Leads rise through a 2 mm aluminium deck and move a little whenever the robot's arm turns, so the metal edge must not touch them. The hole is a slot 6.6 mm wide and 11 mm long with round ends. Either three servo leads, each a bundle about 2.4 mm thick, or one 3.2 mm cable passes it. The servo leads carry moulded plugs of 9.5 × 3.8 mm, which go through the bare slot first. Four of these edge guards are needed a year, for dry and dusty use.

The plugs decide the shape. A lining thick enough to protect the leads makes the slot too small for a plug, so the piece has to go on afterwards, from the side. I leave a 0.6 mm gap in one end, less than the 1.1 mm of a lead's single wires. A gap of 3.2 mm would let everything slip in freely, but it would leave the deck's edge bare there, and a 2.4 mm lead could slide back into it and rub on the metal. So the ring is sprung open by hand to let the leads in one by one, or to 3.2 mm for the cable, which strains the nylon by less than 3%, and slot and glue keep it shut.

The sleeve fills the deck's thickness with 0.15 mm of room all round and has a wall of 0.85 mm, which leaves an opening of 4.6 × 9 mm. A flange 1 mm thick rests on the deck and covers the slot's upper edge. A split ring doesn't hold itself in, so it is glued.

Sintered PA12 is smooth enough for leads that move so little, and four pieces fill a corner of any print run.

The part in build123d (millimetres):

```python
"""Wire grommet. Split, so that it goes round the leads once their plugs are through the deck."""

import math
from build123d import *

LOOSE = 0.3
PLATE = 2
SLOT_R = 3.3
SLOT_HALF = 2.2
ADD, CUT = Mode.ADD, Mode.SUBTRACT


def polar(r, degrees, about=(0, 0)):
    return about[0] + r * math.cos(math.radians(degrees)), about[1] + r * math.sin(math.radians(degrees))


def pad(sketch, z0, z1, mode=ADD, on=Plane.XY):
    """Extrudes a sketch between two heights over a plane."""
    extrude(on.offset(z0).location * sketch, z1 - z0, dir=on.z_dir, mode=mode)


def outline(points, radius=0):
    """A polygon with rounded corners; a third number is that corner's own radius."""
    with BuildSketch() as s:
        Polygon(*[p[:2] for p in points], align=None)
        for p in points:
            if r := (p[2] if len(p) > 2 else radius):
                fillet(s.vertices().sort_by_distance((*p[:2], 0))[0], r)
    face = s.sketch.face()
    return Sketch([face if face.normal_at().Z > 0 else -face])


def oblong(x0, x1, y0, y1, radius=0):
    (x0, x1), (y0, y1) = sorted((x0, x1)), sorted((y0, y1))
    return outline([(x0, y0), (x1, y0), (x1, y1), (x0, y1)], radius)


def block(x0, x1, y0, y1, z0, z1, mode=ADD, radius=0):
    pad(oblong(x0, x1, y0, y1, radius), z0, z1, mode)


def hull(a, ra, b, rb):
    """The outline round two circles."""
    way, span = math.degrees(math.atan2(b[1] - a[1], b[0] - a[0])), math.dist(a, b)
    side = math.degrees(math.acos((ra - rb) / span))
    with BuildSketch() as s:
        with BuildLine():
            ThreePointArc(polar(ra, way + side, a), polar(ra, way + 180, a), polar(ra, way - side, a))
            Line(polar(ra, way - side, a), polar(rb, way - side, b))
            ThreePointArc(polar(rb, way - side, b), polar(rb, way, b), polar(rb, way + side, b))
            Line(polar(rb, way + side, b), polar(ra, way + side, a))
        make_face()
    return s.sketch


def wire_slot(more=0):
    return hull((0, -SLOT_HALF), SLOT_R + more, (0, SLOT_HALF), SLOT_R + more)


with BuildPart() as p:
    pad(wire_slot(-LOOSE / 2), -PLATE, 0)
    pad(wire_slot(0.5), 0, 1)
    pad(wire_slot(-1), -PLATE, 1, CUT)
    block(-0.3, 0.3, -2 * SLOT_R, 0, -PLATE, 1, CUT)  # narrower than a single wire; the ring is sprung open to let the leads in

result = p.part
```
